Inside a motorised lid, this part ties two arms together and carries the roof and the lock.

Datum: hinge axis; x forward, z up, y from the middle.
- Arms: inner faces y ±76.3; M3 screws x 40/96/150, z 31.
- Roof on top at z 35; M4 screws from below, x 44/148, y ±50. It pulls up with 100 N.
- A pressure panel, 88×126 about x 96, moves through the middle.
- Lock bearings underneath at z 27: M3 at x 158.5/175.5, from below at y 7, from above at y −7. Pull 57 N.
- Lock motor Ø16, axis x 167, z 21, y 31.7 to 73.7, with a Ø12 coupling before it. Its bracket lies on top: M3 at x 167, y 16.7/23.2.
- Stop screw M4 (170,−22). Board M3 (149.5,−35.5), (170.5,−70.5), (176.5,−35.5).
- Front skin's tab, 1.5 thick, under the roof from x 173.7; M3 at x 177.5, y ±72. Skin's inside: x 184.5.

150 a year.

Roof and lock seats lie 8 mm apart, and nearly everything screws to one of these two faces. So the frame is a flat 8 mm plate of 6061-T6 aluminium, 153.5 × 152.6 mm, milled.

A 92 × 132 mm window lets the panel pass with 2 mm in front and behind and 3 mm at its sides. The side rails are then 10.3 mm wide, enough for 7 mm of M3 thread from the arms. The front rail is 40.5 mm wide because it takes the lock: 57 N in the middle of 152.6 mm gives 2.2 N m, about 5 MPa in the full section and 7 at the screw holes.

The motor's top stands 2 mm higher than the underside. A 14 × 42 mm slot makes room for it and lets the bracket down. A channel 2.5 mm deep clears the coupling and the motor's rear end.

A 1.5 mm step along the front edge takes the skin's tab, so the roof lies flat on both. The lock bearing's screws from above are countersunk, because the tab covers one of them.

The model, in build123d:

```python
"""Lid frame. The hinge axis lies at x 40, z 120."""

from typing import NamedTuple
from build123d import *

DOWN = (0, 0, -1)
SIDES = (-1, 1)
CUT = Mode.SUBTRACT
ON_FACE = (Align.CENTER, Align.CENTER, Align.MIN)
PITCH = {2: 0.4, 3: 0.5, 4: 0.7, 5: 0.8, 6: 1.0}
CLEARANCE = {2: 2.4, 3: 3.4, 4: 4.5, 6: 6.6}
SUNK_HEAD = 6.8  # countersink for ISO 10642 M3
SHEET = 1.5
CORNER = 3.2  # inside corners left by a 6 mm end mill
COUPLING_L = 15
COUPLING_HUB = 4


class Holes(NamedTuple):
    """Like holes: plain, flat (bottomed), tap, ream or bore; their mouths, the way into the metal and the depth at full size."""
    kind: str
    d: float
    at: list
    way: tuple
    depth: float
    blind: bool = False
    sink: float = 0
    pitch: float = 0

    @property
    def lead(self):
        return self.pitch or PITCH[self.d]

    @property
    def pilot(self):
        """The drill that comes first."""
        return round({"plain": self.d, "flat": self.d, "ream": round(self.d, 1) - 0.25 + 0.05 * (self.d < 13), "bore": self.d - 0.6}.get(self.kind) or self.d - self.lead, 2)

    @property
    def pilot_depth(self):
        return self.depth + self.blind * ({"plain": 0.01, "ream": 0.7}.get(self.kind) or 2 * self.lead)


BASE_L = 226
BASE_W = 168
BLOCK_X = 136  # middle of the window and the pressure panel
PILLOW_T = 8
PILLOW_SCREWS = 17
LID_TOP = 155
ARM_T = 6
ARM_OUT = BASE_W / 2 - SHEET - 0.2
ARM_IN = ARM_OUT - ARM_T
FRAME_X, FRAME_T, FRAME_WINDOW, SHELL_TAB_X = (69, 222.5), 8, (92, 132), 213.5
FRAME_Z = LID_TOP - FRAME_T
ARM_SCREW_X, TAB_SCREWS = (80, BLOCK_X, 190), [(217.5, s * 72) for s in SIDES]
ROOF_SCREWS = [(BLOCK_X + i * 52, j * 50) for i in SIDES for j in SIDES]
SHUT_STOP = (210, -22)
CATCH_X = (205, 219)
CATCH_PIN_D = 4
LOCK_X = CATCH_X[0] + CATCH_PIN_D / 2
HOOK_T = 5
LOCK_BEARING_Y = HOOK_T / 2 + 0.5 + PILLOW_T / 2
LOCK_STUB_Y = LOCK_BEARING_Y + PILLOW_T / 2 + 0.7
LOCK_MOTOR = dict(d=16, length=42, shaft=3, reach=9, boss=6, screws=11, thread=2)
LOCK_MOTOR_Y = LOCK_STUB_Y + COUPLING_L - COUPLING_HUB + LOCK_MOTOR["reach"]
BRACKET_W, BRACKET_SCREWS, LOCK_CHANNEL = 13, [(LOCK_X, LOCK_MOTOR_Y - y) for y in (15, 8.5)], 2.5


class Board(NamedTuple):
    size: tuple
    holes: list
    sockets: dict


LID_BOARD = Board((36, 44), [(-13.5, -17.5), (7.5, 17.5), (13.5, -17.5)], {
    "J1": ("XH4", -13.5, 13, 90), "J2": ("XH2", -3, 17, 0), "J3": ("PH2", 12, 8, 0), "J4": ("PH2", -3, 9, 0),
    "J5": ("PH3", -3, -17, 0), "J6": ("PH3", -3, -9, 0), "J7": ("PH2", -3, 0, 0), "J8": ("PH8", -13.5, -3.5, 90)})
LID_BOARD_AT = (203, -53)


def about(centre, points):
    return [(centre[0] + x, centre[1] + y) for x, y in points]


def at_level(z, points):
    return [(x, y, z) for x, y in points]


LID_BOARD_SCREWS = about(LID_BOARD_AT, [(x, -y) for x, y in LID_BOARD.holes])  # it hangs parts down


def level(z):
    return Plane.XY.offset(z)


def both(half):
    return -half, half


def around(middle, size):
    return middle - size / 2, middle + size / 2


def slab(xs, ys, zs, radius=0.0, mode=Mode.ADD):
    """A block or a pocket between the given limits, with round upright corners."""
    (x0, x1), (y0, y1), (z0, z1) = sorted(xs), sorted(ys), sorted(zs)
    with BuildSketch(level(z0), mode=Mode.PRIVATE) as outline:
        with Locations(((x0 + x1) / 2, (y0 + y1) / 2)):
            RectangleRounded(x1 - x0, y1 - y0, radius) if radius else Rectangle(x1 - x0, y1 - y0)
    extrude(outline.sketch, z1 - z0, mode=mode)


def rounds(points, d, zs, mode=Mode.ADD):
    with Locations(*at_level(min(zs), points)):
        Cylinder(d / 2, abs(zs[1] - zs[0]), align=ON_FACE, mode=mode)


def drill(*tables):
    for holes in tables:
        with Locations(*[Plane(p, z_dir=holes.way).location for p in holes.at]):
            Cylinder(holes.d / 2, holes.depth, align=ON_FACE, mode=CUT)
            if holes.sink:
                Cone(holes.sink / 2, 0, holes.sink / 2, align=ON_FACE, mode=CUT)
            if holes.blind:
                Cylinder(holes.pilot / 2, holes.pilot_depth, align=ON_FACE, mode=CUT)
                with Locations((0, 0, holes.pilot_depth)):
                    Cone(holes.pilot / 2, 0, 0.3 * holes.pilot, align=ON_FACE, mode=CUT)


def pair(centre, distance):
    return about(centre, [(s * distance / 2, 0) for s in SIDES])


LOCK_PILLOW_SCREWS, LOCK_PLATE_SCREWS = (pair((LOCK_X, s * LOCK_BEARING_Y), PILLOW_SCREWS) for s in (1, -1))


def on_frame(points):
    """Mouths on top of the lid frame, or in its rebate."""
    return [(x, y, LID_TOP - SHEET * (x > SHELL_TAB_X)) for x, y in points]


LOCK_PLATE_HEADS = on_frame(LOCK_PLATE_SCREWS)
FRAME_HOLES = [
    Holes("plain", CLEARANCE[4], at_level(LID_TOP, ROOF_SCREWS), DOWN, FRAME_T),
    Holes("tap", 3, on_frame(LOCK_PILLOW_SCREWS + TAB_SCREWS + LID_BOARD_SCREWS), DOWN, FRAME_T),
    Holes("tap", 3, on_frame(BRACKET_SCREWS), DOWN, FRAME_T - LOCK_CHANNEL),
    Holes("tap", 4, on_frame([SHUT_STOP]), DOWN, FRAME_T),
    Holes("plain", CLEARANCE[3], LOCK_PLATE_HEADS, DOWN, FRAME_T, sink=SUNK_HEAD),
    *[Holes("tap", 3, [(x, s * ARM_IN, LID_TOP - FRAME_T / 2) for x in ARM_SCREW_X], (0, -s, 0), 7, blind=True) for s in SIDES]]

whole = FRAME_Z, LID_TOP
with BuildPart() as frame:
    slab(FRAME_X, both(ARM_IN), whole)
    slab(around(BLOCK_X, FRAME_WINDOW[0]), both(FRAME_WINDOW[1] / 2), whole, 6.5, CUT)
    slab((SHELL_TAB_X, BASE_L), both(BASE_W / 2), (LID_TOP - SHEET, LID_TOP), mode=CUT)
    rounds([LOCK_PLATE_SCREWS[1], LOCK_PILLOW_SCREWS[1]], SUNK_HEAD + 1.2, (LID_TOP - SHEET, LID_TOP), CUT)
    slab(around(LOCK_X, BRACKET_W + 1), (LOCK_MOTOR_Y - 5, LOCK_MOTOR_Y + LOCK_MOTOR["length"] - 5), whole, CORNER, CUT)
    slab(around(LOCK_X, BRACKET_W + 1), (LOCK_STUB_Y - 0.5, BASE_W / 2), (FRAME_Z, FRAME_Z + LOCK_CHANNEL), CORNER, CUT)  # clears coupling and motor
    drill(*FRAME_HOLES)

result = frame.part
```
